Inside a coffee funnel, a paper filter must be held off the floor so that coffee can drain beneath it. A hoop of 3 mm stainless wire, 80 mm in radius to the wire's centre, already lies on the funnel's floor. Your part lies on top of the hoop and bridges its middle. Two identical pieces share the job, each serving half of the circle, and the paper should rest on one level. At that height the funnel's wall is 97 mm from the axis. The flooded funnel puts about 40 N on the pair. Everything is in hot coffee and is washed daily. Each urn has two funnels, so make 6,000 a year.

Two straight wires would cross in the middle, one 3 mm above the other. A right-angled vee avoids that: two of them, set corner to corner, make a cross in one plane with 2 mm between the corners.

Each vee is 3 mm wire in 304, which suits hot coffee and welds to the hoop. Its legs are 86 mm long from the corner. They pass the hoop's centre line by 6 mm, which leaves room for the weld, and end 11 mm short of the funnel. The bend has a radius of 6 mm, two wire diameters.

Each leg carries about 10 N spread over 80 mm. Held at the hoop, it sees 10 × 40 / 2.65 ≈ 150 MPa.

The part in CadQuery (millimetres):

```python
"""Stand arm."""

import cadquery as cq

STAND_WIRE = 3
STAND_ARM = 86
STAND_BEND = 6

path = (
    cq.Workplane("XY")
    .moveTo(0, STAND_ARM)
    .lineTo(0, STAND_BEND)
    .tangentArcPoint((STAND_BEND, -STAND_BEND))
    .lineTo(STAND_ARM, 0)
)

result = (
    cq.Workplane("XZ", origin=(0, STAND_ARM, 0))
    .circle(STAND_WIRE / 2)
    .sweep(path)
)
```
